The drone carries 40 L of pesticide or fertiliser in this vessel, which lifts out upward. Datum: ground, centre line and a mid-length mark; x sideways, y forward, z up.

- Frame opening: x ±155, y −24 to 256. Bolt ends stand into it to x ±146 at y 239, and screw heads to x ±152 at y 154. Above the frame, from about z 610 at the rear and 530 at the front, it may widen to x ±240, but up to z 600 it must stay between the two fins of the nose cover, whose inner faces run from about x ±154 at y 206 to x ±117 at y 256. The battery stands behind y = −58.
- It rests on three weighing pads, each 30 × 14 mm: x ±95, y −35, z 610; and x −24, y 267, z 523.
- A pump unit is welded underneath at y 72, z 256, over a 40 mm outlet.
- A plate for the flow meter, 68 × 100 mm, is welded to the back at z 386 to 486. With its units and their fittings it stands 37 mm high and must pass the frame opening.
- Filler: a screw cap for a 100 mm round thread of 6 mm pitch, on top at the left.

30,000 a year.

Forty litres do not fit in the opening alone, so the tank hangs through it as a trunk, 300 mm wide, and spreads to 440 mm above the frame. Blow moulding in HDPE makes this in one piece, with no halves to weld together and good resistance to the chemicals. The wall is 2.8 mm; the main corners have 20 mm radii because they blow thinner, and their thickness must be checked.

The 40 L set the height of the roof, which is at z 762. The tank holds about 40.8 L up to there, and about 0.4 L of that is air caught in the right shoulder, so it takes about 40.4 L. With the whole top 10 mm lower, it would lose about 1.1 L over its plan of 1140 cm² and take only 39.3 L.

The mould parts at y = 95, and the sides draft away from there. The bevels along the outer top edges have a plane for each half of the mould, because a single one with draft toward the rear would be undercut in front by about 0.9 mm over 41 mm. The parison is blown through the filler neck, which leans 7°. The neck's thread is a rounded bead, 1 mm proud.

Ledges under the upper part sit on the three pads. The floor falls from both ends to a line beside the outlet. A groove in the back takes the meter plate at y = 14, so its fittings end at y = −23 and pass the frame opening with 1 mm to spare. The outlet is cut after blowing.

The model, in build123d:

```python
"""Tank. The facets are measured from the drone's datum; the finished piece has its origin at the foot of the neck, (-132, 95, 758), and its z along the neck."""

import math
from collections import defaultdict, namedtuple
from functools import cache
from build123d import *

SIDES = (1, -1)
X = Vector(1, 0, 0)
Z = Vector(0, 0, 1)
PITCH = {3: 0.5, 4: 0.7, 5: 0.8, 6: 1, 8: 1.25, 12: 1, 20: 1.5, 24: 1.5}
CENTRE = (0, 38, 542)
FRAME_SLOPE = 16
CROSS_H = 58
CROSS_Y = (-73, 229)
BOLT_RISE = 23
TANK_WALL, TANK_R, TANK_SEAM, TANK_FLOOR = 2.8, 20, 95, 256
HUMP_FACETS = [((200, TANK_SEAM, 0), (1, -0.025, 0)), ((200, TANK_SEAM, 0), (1, 0.025, 0)), ((199, 118, 0), (1, 0.85, 0)),
               ((0, TANK_SEAM, 742), (0, -0.025, 1)), ((0, TANK_SEAM, 742), (0, 0.14, 1)),
               ((200, TANK_SEAM, 719), (1, -0.03, 1)), ((200, TANK_SEAM, 719), (1, 0.03, 1)),  # the outer bevel, with draft for each mould half
               ((56, TANK_SEAM, 742), (-1, -0.03, 0.7)), ((56, TANK_SEAM, 742), (-1, 0.03, 0.7)), ((26, 0, 0), (-1, 0, 0)),
               ((0, -32, 0), (0, -1, 0)), ((0, -32, 718), (0, -1, 1)), ((182, -32, 0), (1, -1, 0)), ((60, -32, 0), (-0.6, -1, 0)), ((0, 236, 600), (0, 1, 0.1)),
               ((0, -24, 634), (0, -0.31, -1)), ((0, TANK_SEAM, 597), (0, 0.025, -1))]
TRUNK_FACETS = [((130, TANK_SEAM, 0), (1, -0.02, 0)), ((130, TANK_SEAM, 0), (1, 0.02, 0)), ((128, 178, 560), (1, 0.85, 0.2)), ((106, 233, 0), (1, 0.7, 0)),
                ((0, 0, 0), (0, -1, 0)), ((0, 233, 0), (0, 1, 0)), ((0, 0, 680), (0, 0, 1)),
                ((0, 0, 380), (0, -1, -0.3)), ((0, 233, 320), (0, 1, -1)), ((130, TANK_SEAM, 335), (1, -0.02, -0.3)), ((130, TANK_SEAM, 335), (1, 0.02, -0.3)),
                ((0, TANK_SEAM, TANK_FLOOR + TANK_R), (0, -0.0175, -1)), ((0, TANK_SEAM, TANK_FLOOR + TANK_R), (0, 0.05, -1))]
SADDLE_FACETS = [((72, TANK_SEAM, 0), (1, 0.05, 0)), ((0, -20, 0), (0, -1, 0)), ((0, 244, 600), (0, 1, 0.1)), ((0, -20, 706), (0, -1, 1)),
                 ((0, TANK_SEAM, 724), (0, -0.025, 1)), ((0, TANK_SEAM, 724), (0, 0.1, 1)), ((0, -20, 640), (0, -0.3, -1)), ((0, 200, 580), (0, 0.05, -1))]
NECK_AT = (-132, TANK_SEAM, 758)
NECK_TILT = 7
NECK_D = 100
NECK_H = 38
NECK_PITCH, NECK_THREAD, THREAD_DEPTH = 6, 23, 1  # a round thread, so shallow that the moulded cap can be stripped off its core
GROOVE_FLOOR = 14
SUMP_Y = 72
CELL_H = 18
Drilling = namedtuple("Drilling", "at along d depth kind", defaults=["drill"])  # kind: drill, ream, tap or flat
CUT = Mode.SUBTRACT


def tan(degrees):
    return math.tan(math.radians(degrees))


def point(place, *at):
    return (place * Pos(*at)).position


def way(place, along):
    return point(place, along) - place.position


def level(z):
    return Plane.XY.offset(z)


def corners(points):
    """Each corner with its radius and the unit ways to the corner before and after it."""
    spots = [Vector(p[0], p[1]) for p in points]
    for k, p in enumerate(points):
        yield spots[k], p[2] if len(p) > 2 else 0, (spots[k - 1] - spots[k]).normalized(), (spots[(k + 1) % len(spots)] - spots[k]).normalized()


def outline(points, plane=Plane.XY):
    """A sketch through corners (x, y) or (x, y, radius)."""
    turns, edges = [], []
    for at, r, back, on in corners(points):
        half = math.acos(max(-1, back.dot(on))) / 2
        turns.append((at + back * (r / math.tan(half)), at + (back + on).normalized() * (r / math.sin(half) - r), at + on * (r / math.tan(half))) if r else (at,))
    for turn, following in zip(turns, turns[1:] + turns[:1]):
        if len(turn) > 1:
            edges.append(Edge.make_three_point_arc(*turn))
        if (following[0] - turn[-1]).length > 1e-6:
            edges.append(Edge.make_line(turn[-1], following[0]))
    return plane * Face(Wire(edges))


def turned(profile, at=(0, 0, 0), along=Z, mode=Mode.ADD):
    """A revolved profile of (radius, height) corners."""
    plane = Plane(Vector(at), z_dir=Vector(along))
    return revolve(outline(profile, Plane(plane.origin, plane.x_dir, -plane.y_dir)), Axis(plane.origin, plane.z_dir), mode=mode)


def drill(holes):
    """Holes with the drill's point; a tapped one is drilled three pitches deeper than its thread."""
    cutters = []
    for hole in holes:
        r, depth = hole.d / 2, hole.depth
        profile = [(0, 0), (r, 0), (r, depth)]
        if hole.kind == "tap":
            r, depth = r - PITCH[hole.d] / 2, depth + 3 * PITCH[hole.d]
            profile += [(r, hole.depth), (r, depth)]
        cutters.append(turned(profile + [(0, depth + (hole.kind != "flat") * 0.6 * r)], hole.at, hole.along, Mode.PRIVATE))
    if cutters:
        add(cutters, mode=CUT)


def faceted(facets, radius, both=True):
    """A block trimmed by facets (and their mirror images in x), then grown by the radius that rounds its edges."""
    block = Solid.make_box(900, 900, 1200, Plane((-450, -450, -300)))
    for at, normal in facets:
        for side in SIDES[:1 + (both and normal[0] != 0)]:
            block = block.split(Plane((side * at[0], *at[1:]), z_dir=(side * normal[0], *normal[1:])), Keep.BOTTOM)
    return block.offset_3d(None, radius, kind=Kind.ARC)


NECK = Pos(NECK_AT) * Rot(0, -NECK_TILT, 0)


def on_side(y, row=0):
    """(y, z) on the side tube from the frame's middle: its centre line, or its upper (1) or lower (-1) row of bolts."""
    return y, -y * tan(FRAME_SLOPE) + row * BOLT_RISE


CELL_TOP = [CENTRE[2] + on_side(y)[1] + CROSS_H / 2 + CELL_H for y in CROSS_Y]


def tank_seats():
    """Ledges that sit on the load cells."""
    rear, front = (CENTRE[1] + y for y in CROSS_Y)
    return [[((0, rear, CELL_TOP[0] + 6), (0, 0, -1)), ((0, rear - 6, 0), (0, -1, 0)), ((118, rear, 0), (1, -0.1, 0)), ((0, 0, 660), (0, 0, 1)), ((0, 20, 0), (0, 1, 0))],
            [((0, front, CELL_TOP[1] + 6), (0, 0, -1)), ((0, front + 3, CELL_TOP[1]), (0, 1, 0.2)), ((50, front, 0), (1, 0.3, 0)), ((0, 0, 640), (0, 0, 1)), ((0, 200, 0), (0, -1, 0))]]


def round_thread(radius, start):
    """One and a half turns of a bead along a helix."""
    path = Edge.make_helix(NECK_PITCH, NECK_PITCH / 2, radius)
    half = Solid.sweep(Face(Wire.make_circle(1.4, Plane(path @ 0, X, path % 0))), path, is_frenet=True)
    return [Pos(0, 0, start + k * NECK_PITCH / 2) * Rot(0, 0, 180 * k) * half for k in range(3)]


@cache
def tank_body(under):
    """The tank's skin, or a surface that far under it, about its neck and before that is trimmed."""
    hump, neck = faceted(HUMP_FACETS, TANK_R - under, both=False), NECK_D / 2 - THREAD_DEPTH - under
    groove = [((0, GROOVE_FLOOR - 8, 0), (0, 1, 0)), ((36, GROOVE_FLOOR - 8, 0), (1, 0.5, 0)), ((0, GROOVE_FLOOR - 8, 505), (0, 0.6, 1))]
    with BuildPart() as upright:
        add(faceted(TRUNK_FACETS, TANK_R - under))
        add(faceted(groove, 8 + under), mode=CUT)
        for lobe in (faceted(SADDLE_FACETS, TANK_R - under), hump, hump.mirror(Plane.YZ), *(faceted(seat, 6 - under) for seat in tank_seats())):
            add(lobe)
    with BuildPart() as tank:
        add(NECK.inverse() * upright.part)
        turned([(0, -30), (62 - under, -30), (56.5 - 1.05 * under, 5 - 0.45 * under, 9 - under), (neck, 13.5 - 0.35 * under, 7 + under), (neck, 100 - under), (0, 100 - under)])
        fillet(sharp_edges(tank.part, hollow=False), 9 - under)
        fillet(sharp_edges(tank.part, hollow=True), 4 + under)
        if not under:
            add(round_thread(NECK_D / 2 - 1.4, NECK_THREAD))
    return tank.part


def sharp_edges(piece, hollow):
    """The edges at which two faces meet in a hollow angle, or in a proud one."""
    normals = defaultdict(list)
    for face in piece.faces():
        for edge in face.edges():
            normals[edge].append(face.normal_at(edge @ 0.5))
    return [edge for edge, n in normals.items() if n[0].get_angle(n[-1]) > 2 and (n[0].cross(n[-1]).dot(edge % 0.5) < 0) == hollow]


def tank_blowing():
    with BuildPart() as tank:
        add(tank_body(0))
        add(tank_body(TANK_WALL), mode=CUT)
        split(bisect_by=level(NECK_H), keep=Keep.BOTTOM)
    return tank.part


SUMP = Pos(0, TANK_SEAM, TANK_FLOOR + TANK_R) * Rot(-1, 0, 0) * Pos(0, SUMP_Y - TANK_SEAM, -TANK_R)


def tank_holes():
    outlet = NECK.inverse() * SUMP
    return [Drilling(outlet.position, way(outlet, Z), 40, 5)]


blank = tank_blowing()
holes = tank_holes()

with BuildPart() as piece:
    add(blank)
    drill(holes)

result = piece.part
```
